The crawler's tail runs on a small magnetic caster, and this is the part that touches the wall, one on each side of the magnet. The magnet is a ring, 23 mm outside, 11 mm bore and 10 mm long, magnetised along its axis. It sits in the middle of a hub 10.7 mm in diameter and 20 mm long, and nothing may stand out past the hub's ends. The wheel's axis runs 13 mm above the steel. We want about 200 N of hold; the worst lift on the tail is 170 N. It works wet, outdoors and over rust. There are two in each crawler, so 120 a year.

The disc has to lead the magnet's flux out to its rim and into the wall, so it is soft magnetic steel: S235, turned, and nickel plated against rust.

An axis 13 mm up makes it 26 mm across, which puts the rim 1.5 mm outside the magnet. The hub leaves 5 mm beside the magnet, and I use 4.9 mm, with 0.1 mm for adhesive. That is thick enough: where the flux turns outward at the magnet's edge it has π × 23 × 4.9 = 354 mm² of steel, more than the magnet's own face of 320 mm².

A 10.74 mm bore slides over the hub and centres the disc for bonding. The edges are broken by 0.3 mm, which keeps nearly the whole width of the rim on the steel.

The model, in build123d:

```python
"""Caster disc."""

from build123d import *

SEAM = 0.3
GLUE_PLAY = 0.3
CASTER_D = 26
CASTER_POLE_T = 4.9
CASTER_MAGNET_BORE = 11
CASTER_HUB_D = CASTER_MAGNET_BORE - GLUE_PLAY


def outline(points):
    """A polygon that faces up whichever way its points run."""
    turn = sum(a[0] * b[1] - b[0] * a[1] for a, b in zip(points, [*points[1:], points[0]]))
    with BuildSketch() as s:
        Polygon(*(points if turn > 0 else points[::-1]), align=None)
    return s.sketch


def tube_profile(bore, outside, length, edge=SEAM, start=0):
    """Radius and height round the section of a ring with broken edges."""
    a, b, end = bore / 2, outside / 2, start + length
    inside = [(a + edge, end), (a, end - edge), (a, start + edge), (a + edge, start)] if bore else [(0, end), (0, start)]
    return [(b - edge, start), (b, start + edge), (b, end - edge), (b - edge, end), *inside]


def section(profile):
    """A half section in radius and z, ready to revolve about z."""
    return Plane.XZ * outline(profile)


CASTER_DISC_PROFILE = tube_profile(CASTER_HUB_D + 0.04, CASTER_D, CASTER_POLE_T)

with BuildPart() as p:
    revolve(section(CASTER_DISC_PROFILE), Axis.Z)

result = p.part
```
